Design the rear shell of a nodding robot head. It comes off for service, and it must keep children's fingers away from the nod gear. Origin in the middle of the face, y up, depth inward.

It meets the front frame at depth 36, where the outline is a rounded 286.6 × 182.6 mm with a lip 2.8 high inside. Four M3 standoffs end at depth 42, at (±102, ±32). Inside, a servo reaches x 89, y 44 and depth 91.

The neck, 54 mm wide, comes in from below. The head nods 15 degrees each way about an axis at y -42, depth 74. On that axis, from x 30 to 38, sits a gear 62.5 mm in diameter; the neck's fork and guards keep within 35 mm of the middle. The guards fill the slot before and behind the neck, but not beside it, under the gear. The robot works indoors; 1,500 are built a year.

A domed, seamless back suits a single moulding: white ABS, 2.7 mm thick, drawn straight to the rear. It closes at depth 130, which takes the servo's corner inside the curve.

Four deep wells lead to the standoffs, with 2.5 mm floors at depth 42, so the cover comes off with four screws from behind. A rebate inside the rim takes the frame's lip, with a 0.3 mm seam.

The neck needs a slot from the bottom edge up to y -40. It is 72 mm wide at its mouth and still 70 at the back, so it clears the guards. Left bare, that slot would open the whole head to fingers. So a wall stands along each side of it, 1.5 mm thick at the front and, with the draft of both faces, 3.2 mm at the back. The gear reaches past the slot's edge at x 36, so behind the axis the walls stop on an arc of 33 mm round it, under 2 mm outside the gear's teeth. Ahead of the axis they stop at about y -75, up to 17 mm from the teeth, so that the cover can slide off to the rear under the gear. The slot tapers by 0.6 degrees to release from the mould.

The walls alone don't keep fingers from the gear: beside the neck the slot is open for 8.6 mm, and 5.6 mm of the teeth's 8 mm width lies bare in it, about 11 mm from the outside. A ledge on the cover can't close that gap, because the neck's fork would strike it as the head nods. So the neck's designer is asked for a shelf under the gear, 2 mm thick and 62 mm long: 32 to 34 mm below the axis, from the neck's side out to x 34.5, and from the front guard to the rear one. It turns with the neck, and the slot leaves it about 1 mm to the wall. Until the neck has this shelf, fingers can reach the gear, and the head must not go where children are.

CAD program (CadQuery, mm):

```python
"""Head back."""

import math
import cadquery as cq

HEAD = [(33, 143.4, 91.4, 91.4, 3.25), (42, 142.9, 91.1, 91.1, 3.25), (58, 138, 89.5, 89.5, 3.1), (76, 129, 86, 86, 2.9), (95, 114, 78, 78, 2.8),
        (115, 88, 61, 61, 2.6), (126, 56, 38, 38, 2.4), (130, 24, 16, 16, 2.2)]  # along the depth behind the face
FACE_W = 285
FACE_H = 181
FACE_N = 3.25
WALL = 2.7
SEAM = 0.3
DRAFT = 1
NOTCH_W = 70
NOTCH_END = -42
GUARD_T = 1.4
GUARD_R = 33
NOD_Y, NOD_DEPTH = -42, 74  # the nod axis from the middle of the face
CLEAR = {3: 3.4, 4: 4.5, 5: 5.5, 6: 6.6}
WELL_WALL = 2
FLOOR_T = 2.5
HEAD_SEAM = 36
COVER_DEPTH = 42
HEAD_WELLS = [(x, y) for x in (-102, 102) for y in (-32, 32)]


def cones(z, d, length, draft=DRAFT):
    """Pins at the wells, of diameter d at their start, which widen by the draft along their way."""
    pin = cq.Solid.makeCone(d / 2, d / 2 + length * math.tan(math.radians(draft)), length)
    return cq.Workplane("XY", origin=(0, 0, z)).pushPoints(HEAD_WELLS).eachpoint(lambda loc: pin.moved(loc), True)


def rib(z, length, thickness, height, draft=0.7):
    """A rib that is thinnest at its start and thickens upwards."""
    grow = 2 * height * math.tan(math.radians(draft))
    return (
        cq.Workplane("XY", origin=(0, 0, z))
        .rect(length, thickness)
        .workplane(offset=height)
        .rect(length + grow, thickness + grow)
        .loft(ruled=True)
    )


def smooth(rows, step):
    """Rows at even steps, on curves that pass through the given ones without overshoot."""
    runs = [math.hypot(b[0] - a[0], b[1] - a[1], (b[2] - a[2]) / 2) for a, b in zip(rows, rows[1:])]
    rates = [[(v - u) / h for u, v in zip(a, b)] for a, b, h in zip(rows, rows[1:], runs)]
    slopes = [rates[0], *([2 * p * q / (p + q) if p * q > 0 else 0 for p, q in zip(a, b)] for a, b in zip(rates, rates[1:])), rates[-1]]
    out, count = [], round(sum(runs) / step)
    for i in range(count + 1):
        s, k = i * sum(runs) / count, 0
        while k < len(runs) - 1 and s > runs[k]:
            s, k = s - runs[k], k + 1
        t, h = s / runs[k], runs[k]
        out.append([(1 + 2 * t) * (1 - t) ** 2 * a + t * (1 - t) ** 2 * h * p + t * t * (3 - 2 * t) * b + t * t * (t - 1) * h * q
                    for a, b, p, q in zip(rows[k], rows[k + 1], slopes[k], slopes[k + 1])])
    return out


def inset(rows, depth):
    """The rows of the skin that lies this deep under the given one."""
    out = []
    for k, row in enumerate(rows):
        a, b = rows[max(k - 1, 0)], rows[min(k + 1, len(rows) - 1)]
        slopes = [(b[i] - a[i]) / (b[0] - a[0]) for i in (1, 2, 3)]
        steepest = max(slopes, key=abs)
        rise = depth * steepest / math.hypot(1, steepest)
        out.append([row[0] + rise, *(r + s * rise - depth * math.hypot(1, s) for r, s in zip(row[1:4], slopes)), row[4]])
    return [row for row in out if min(row[1:4]) > 1]


def outline(row):
    """One section of a skin, all round."""
    z, width, _, depth, n = row
    count = 32
    points = []
    for k in range(count):
        angle = math.radians(360 * k / count)
        c, s = math.cos(angle), math.sin(angle)
        reach = (abs(c) ** n + abs(s) ** n) ** (-1 / n)
        points.append(cq.Vector(width * c * reach, depth * s * reach, z))
    curve = cq.Edge.makeSpline(points, periodic=True, parameters=list(range(count + 1)))
    return cq.Wire.assembleEdges([curve])


def head_skin(depth=0):
    return cq.Workplane(obj=cq.Solid.makeLoft([outline(row) for row in inset(smooth(HEAD, 9), depth)]))


def face_outline(z, grow):
    return outline((z, FACE_W / 2 + grow, FACE_H / 2 + grow, FACE_H / 2 + grow, FACE_N))


FRAME_GROW = 0.8  # how much the frame widens from the face to the seam


def head_back_outside():
    return head_skin().cut(cones(COVER_DEPTH + FLOOR_T, 7.5, 80))


def slot_walls():
    """They stand along the neck's slot and reach up to the nod gear."""
    low, top, deep = -FACE_H / 2 - 10, NOTCH_END - 7, HEAD[-1][0]
    gear = cq.Workplane("YZ").center(NOD_Y, NOD_DEPTH).circle(GUARD_R).extrude(NOTCH_W + 1, both=True)
    return (
        cq.Workplane("YZ")
        .polyline([
            (low, HEAD_SEAM + SEAM),
            (NOD_Y - GUARD_R - 1, HEAD_SEAM + SEAM),
            (NOD_Y - GUARD_R + 0.2, NOD_DEPTH + 4),
            (top, NOD_DEPTH + 4),
            (top + 1, deep),
            (low, deep),
        ])
        .close()
        .extrude(NOTCH_W, both=True)
        .cut(gear)
        .intersect(rib(HEAD_SEAM, NOTCH_W + 2 + 2 * GUARD_T, 2 * FACE_H, deep - HEAD_SEAM, 0.6))
    )


def head_back_inside():
    frame = cq.Solid.makeLoft([face_outline(HEAD_SEAM, FRAME_GROW - 1.3), face_outline(HEAD_SEAM + 3.1, FRAME_GROW - 1.5)], True)
    screws = cq.Workplane("XY", origin=(0, 0, COVER_DEPTH)).pushPoints(HEAD_WELLS).circle(CLEAR[3] / 2).extrude(4)
    notch = (
        cq.Workplane("XY", origin=(0, NOTCH_END + 2 - 35, HEAD_SEAM - 1))
        .placeSketch(cq.Sketch().rect(NOTCH_W + 2, 70).vertices().fillet(8))
        .extrude(100, taper=0.6)
    )
    return (
        cq.Workplane("XY", origin=(0, 0, HEAD_SEAM + SEAM))
        .box(320, 220, 140 - HEAD_SEAM - SEAM, centered=(True, True, False))
        .cut(head_skin(WALL))
        .union(slot_walls())
        .cut(cq.Workplane(obj=frame))
        .union(cones(COVER_DEPTH, 7.5 + 2 * WELL_WALL, 80))
        .cut(screws)
        .cut(notch)
    )


outside = head_back_outside()
inside = head_back_inside()

result = outside.intersect(inside)
```
